A cable harness 6.5 mm thick runs up the middle of a square mast tube, 44 mm wide inside with sharp corners. It must be held at both ends of the tube, so that it neither rattles nor chafes on the edges while the mast travels 300 mm and the loop below it bends. Only the last 10 mm of the tube are free at the lower end, where bolts cross it. The harness is drawn in before its plugs are fitted. Some rain may run down the tube. Two per mast, 400 a year.

The harness needs a soft grip in the middle of the tube, and a flat piece of rubber gives that at both ends alike. I cut it by laser from 6 mm EPDM sheet, which leaves 4 mm to the bolts.

The outline is 44 by 44 mm, the tube's inside. Its corners are rounded by 2 mm, so they can't jam in the sharp corners of the tube; the adhesive that holds the plug fills what is left open there. A hole of 6.5 mm, the thickness of the harness, wouldn't squeeze the harness, which could slip and rattle in it. So the hole is 5.5 mm wide, which gives 1 mm of squeeze. It needs no slit, because the harness comes through before it has plugs.

Weight and pull of the loop act on the lower plug, and so it is bonded in and not only pushed in.

Without a drain, rain that runs down the tube would stand on the lower plug, up to 4 mm deep, before it reached the bolts' holes. So the plug has a second hole, 8 mm wide and 13 mm to the side of the middle. Both ends have it, so the plugs stay alike.

CAD program (FreeCAD, mm):

```python
"""Mast plug. Grips the harness in an end of the mast."""

import FreeCAD as App
import Part
from FreeCAD import Vector

MAST = 50
MAST_WALL = 3
PLUG_T = 6

width = MAST - 2 * MAST_WALL
plug = Part.makeBox(width, width, PLUG_T, Vector(-width / 2, -width / 2, 0))
corners = [e for e in plug.Edges if abs(e.Length - PLUG_T) < 1e-6]
plug = plug.makeFillet(2, corners)
plug = plug.cut(Part.makeCylinder(5.5 / 2, PLUG_T))  # squeezes the harness, which is 6.5 thick
plug = plug.cut(Part.makeCylinder(8 / 2, PLUG_T, Vector(13, 0, 0)))  # drain

result = plug
Part.show(result)
```
